In a laser marker's lift, a nut climbs a standing lead screw, and a ball rail alone guides the nut. Design the piece that holds the screw's foot. It must keep the screw from turning, yet let the foot shift 0.5 each way and tilt, with 0.4 of end play.

Measure from the screw's axis, and down from the top of its bracket. The bracket is 8 thick with a 6.8 hole. The screw's shoulder stands on a washer there, and its 4 mm end passes down through the hole. That end has a flat, 1.5 behind the axis, from 9.2 to 14.2 down, and an M4 thread with a lock nut below. A fixed 3 mm pin stands 18 to the right and reaches 14 down.

The torque is 0.12 N m, and the screw may pull up with 170 N. Stay within 6 left, 23 right and 6.5 behind the axis. Quantity: 2,000 a year.

The foot has to be clamped to something that is itself loose in the bracket. So the shoe has a boss 8.4 long, which passes the 8 mm bracket. The lock nut clamps boss, washer and screw together, and 0.4 of end play remains however tight it is. The boss is 5.8 across in a 6.8 hole, which gives the 0.5 of float.

Below the boss a body 6 thick and 11 wide reaches 21 to the right, where a fork 3.2 wide straddles the pin. At that lever the torque gives only 120/18 = 6.7 N sideways. The fork is cut 1.1 deeper than the pin needs, so it never blocks the float.

An M3 set screw from behind presses on the flat, so the screw can't turn in its 4.1 bore. The 6 mm body leaves 1.5 above and below that thread. Boss, fork and cross hole suit milling from 6061-T6.

The part in build123d (millimetres):

```python
"""Screw shoe. Its boss is a little longer than the bracket is thick, and takes the lock nut's force; its fork on a pin keeps the screw from turning.
Here z counts up from the top of the shoe's body, which lies 8.4 under the bracket's top."""

from typing import NamedTuple
from build123d import *

SCREW_X = 7.5
SCREW_Y = -16.5
ANCHOR_Z = 72
ANCHOR_T = 8
SHOE_X, SHOE_W, SHOE_T, SHOE_R = (-5, 21), 11, 6, 2  # clamped on the screw's foot; its sizes count from the screw
SHOE_BORE, SHOE_BOSS, SHOE_PIN_X, SHOE_FORK = 4.1, 5.8, 18, 3.2
SCREW_FLOAT, SCREW_END_PLAY = 0.5, 0.4  # the foot shifts so far each way and tilts freely, so the rail alone guides the nut
SPINDLE_D = 6
CELL_THREAD = 16
LENS_THREAD = 52
RING_THREAD = 60
PITCH = {2: 0.4, 2.5: 0.45, 3: 0.5, 4: 0.7, 5: 0.8, SPINDLE_D: 0.75, CELL_THREAD: 0.5, LENS_THREAD: 1, RING_THREAD: 0.75}
GRUB = "ISO4026"
RIGHT = (1, 0, 0)
REAR = (0, 1, 0)
ABOVE = (Align.CENTER, Align.CENTER, Align.MIN)


def facing(point, way, x_way=None):
    """A place whose z axis points the given way."""
    return Plane(point, x_dir=x_way or (REAR if way[0] else RIGHT), z_dir=way).location


ANCHOR = Pos(SCREW_X, SCREW_Y, ANCHOR_Z)
SHOE = ANCHOR * Pos(0, 0, -ANCHOR_T - SCREW_END_PLAY)


class Screws(NamedTuple):
    standard: str
    d: float
    length: float
    seats: list
    spare: float = 2  # in a blind hole, the pitches that the tap runs past the tip, and the drill past the tap


def seats(place, way, points):
    """Screw seats at points of a place, with the heads looking one way."""
    return [place * facing(point, way) for point in points]


FLAT_SCREWS = Screws(GRUB, 3, 4, seats(SHOE, REAR, [(0, SHOE_W / 2, -SHOE_T / 2)]))


def within(place, spots):
    """Places of the product, as the piece that stands at place sees them."""
    return Locations(*[place.inverse() * spot for spot in spots])


def round_bar(d, z0, z1, mode=Mode.ADD):
    """A cylinder on the z axis."""
    with Locations((0, 0, z0)):
        Cylinder(d / 2, z1 - z0, align=ABOVE, mode=mode)


def bore(d, z0, z1):
    round_bar(d, z0, z1, Mode.SUBTRACT)


def thread_depth(screws):
    """From the seat to the end of a blind thread."""
    return screws.length + screws.spare * PITCH[screws.d]


def tapped_holes(screws, place, through=0):
    """Threads for the screws: blind, with the tap drill's extra depth, or through to that depth under the seat."""
    pitch = PITCH[screws.d]
    with within(place, screws.seats):
        bore(screws.d, -(through or thread_depth(screws)), 0)
        if not through:
            bore(screws.d - pitch, -thread_depth(screws) - screws.spare * pitch, 0)


with BuildPart() as shoe:
    with BuildSketch():
        with Locations((sum(SHOE_X) / 2, 0)):
            RectangleRounded(SHOE_X[1] - SHOE_X[0], SHOE_W, SHOE_R)
        with Locations((SHOE_X[1], 0)):
            SlotCenterToCenter(2 * (SHOE_X[1] - SHOE_PIN_X + 2 * SCREW_FLOAT), SHOE_FORK, mode=Mode.SUBTRACT)
    extrude(amount=-SHOE_T)
    round_bar(SHOE_BOSS, 0, ANCHOR_T + SCREW_END_PLAY)
    Hole(SHOE_BORE / 2)
    tapped_holes(FLAT_SCREWS, SHOE, through=SHOE_W / 2)

result = shoe.part
```
